The body of a spring-applied motor brake's electromagnet: it holds the coil and springs, and pulls an armature plate across 0.12 mm against 213 N. 40,000 a year.

Datum: pole face, depths rearward, angles about the shaft, counter-clockwise seen from the rear.
- Housing: bore 54, back wall at 24.5; three M3 screws through it on radius 18.5, at 70, 190 and 310 degrees.
- The rear bearing (26 outside) sits in a 26.01 bore through that wall. Its outer ring starts at 25.7 and needs a shoulder; its inner ring, 15.1 across, must run free. The shaft is 14.
- Coil: bobbin 25.2 bore, 40.6 outside, 18 long, under 1 mm for potting; 473 ampere-turns at low voltage. Its leads leave by a terminal tongue, 5.6 wide, on the 90-degree side of the axis and centred 9.6 from it toward 0 degrees.
- Six springs, 4 outside, 11.12 long when applied.
- Three M3 screws on radius 23.5, at 10, 130 and 250 degrees, 6.2 deep, hold the armature's guides.

The body must carry flux and has a deep ring pocket, so I press it from soft iron powder and sinter it. The seat is turned, the holes drilled and the poles ground flat, since the gap is only 0.12.

The pocket is 25 to 41 mm across and 19 deep. Inside it is a pole of about 300 mm² facing the armature. At 1.3 T that alone pulls about 200 N, and the outer pole brings the sum to about 290 N against 213. The back is 5.5 mm thick: pi x 25 x 5.5 = 432 mm², so it does not choke the inner pole.

The outside is 53.5, which slips into the housing. At the back a 25.97 mm spigot, 1.2 long, centres the body in the bearing's bore. It touches only the outer ring, as it is relieved inside 22 mm.

Six pockets, 4.3 wide and 11 deep, stand in pairs 20 degrees either side of the guide screws, so the push is even. A 5.7 mm slot lets the leads out.

CAD program (CadQuery, mm):

```python
"""Magnet body. Its spigot centres it in the bearing's bore, and is the outer ring's shoulder.

Z runs rearward along the shaft, with the pole face at z = 62.5; angles run from X toward Y.
"""

import math
import cadquery as cq

M3 = (3, 0.5)
LEAD_IN = 0.3
DRILL_POINT = 140
REAR_BEARING = (10, 26, 8)
REAR_BEARING_AT = 88.2
SLIP_FIT = 0.03
BRAKE_D, POLE_FACE, BRAKE_BACK = 53.5, 62.5, 87
BRAKE_BORE = 14.6
COIL_POCKET, COIL_DEPTH = (25, 41), 19
BRAKE_CIRCLE, LEAD_ANGLE, LEAD_SLOT = 47, 70, 5.7
SPACER_ANGLE, SPRING_SPREAD = LEAD_ANGLE + 60, 20  # a spring stands on each side of each spacer
SPACER_THREAD = 7
SPRING_POCKET, SPRING_DEPTH = 4.3, 11
BRAKE_SCREWS = (18.5, LEAD_ANGLE)  # radius and first angle of three
RETAINER_BORE = 22
BRAKE_SOCKET_AT = (9.6, 31.6, 58, -13)


def tan(angle):
    return math.tan(math.radians(angle))


def polar(radius, angle):
    return radius * math.cos(math.radians(angle)), radius * math.sin(math.radians(angle))


def station(z):
    return cq.Workplane("XY", origin=(0, 0, z))


def three(radius, first):
    return [polar(radius, first + 120 * k) for k in range(3)]


def turned(*points):
    """A solid turned about the axis, from the (radius, z) points of half its section."""
    return cq.Workplane("XZ").polyline(points).close().revolve(360, (0, 0, 0), (0, 1, 0))


def point_depth(diameter):
    return diameter / 2 / tan(DRILL_POINT / 2)


def drill_depth(thread, depth):
    return depth + 1.6 * thread[1]


def tapped_hole(thread, depth):
    """A blind tapped hole that goes up from z = 0."""
    major, minor, drilled = thread[0] / 2, (thread[0] - thread[1]) / 2, drill_depth(thread, depth)
    return turned((0, 0), (major, 0), (major, depth), (minor, depth), (minor, drilled),
                  (0, drilled + point_depth(2 * minor)))


SPRING_PLACES = [place for side in (-1, 1) for place in three(BRAKE_CIRCLE / 2, SPACER_ANGLE + side * SPRING_SPREAD)]


def coil_pocket():
    """The brake coil's ring, and the slot for its leads and their terminal."""
    slot = (station(POLE_FACE).center(BRAKE_SOCKET_AT[0], BRAKE_D / 4)
            .rect(LEAD_SLOT, BRAKE_D / 2).extrude(COIL_DEPTH))
    core = station(POLE_FACE).circle(COIL_POCKET[0] / 2).extrude(COIL_DEPTH)
    return station(POLE_FACE).circle(COIL_POCKET[1] / 2).extrude(COIL_DEPTH).union(slot).cut(core)


bore, outer, spigot = BRAKE_BORE / 2, BRAKE_D / 2, (REAR_BEARING[1] - SLIP_FIT) / 2
relief = RETAINER_BORE / 2
body = turned((bore, POLE_FACE), (outer, POLE_FACE), (outer, BRAKE_BACK - LEAD_IN), (outer - LEAD_IN, BRAKE_BACK), (spigot, BRAKE_BACK),
              (spigot, REAR_BEARING_AT - LEAD_IN), (spigot - LEAD_IN, REAR_BEARING_AT), (relief, REAR_BEARING_AT),
              (relief - 0.5, REAR_BEARING_AT - 0.5), (bore, REAR_BEARING_AT - 0.5))
body = body.cut(coil_pocket())
body = (body.copyWorkplane(station(POLE_FACE)).pushPoints(SPRING_PLACES)
        .circle(SPRING_POCKET / 2).cutBlind(SPRING_DEPTH))
for x, y in three(BRAKE_CIRCLE / 2, SPACER_ANGLE):
    body = body.cut(tapped_hole(M3, SPACER_THREAD).translate((x, y, POLE_FACE)))
body = (body.copyWorkplane(station(BRAKE_BACK)).pushPoints(three(*BRAKE_SCREWS))
        .hole(M3[0], BRAKE_BACK - POLE_FACE - COIL_DEPTH))

result = body
```
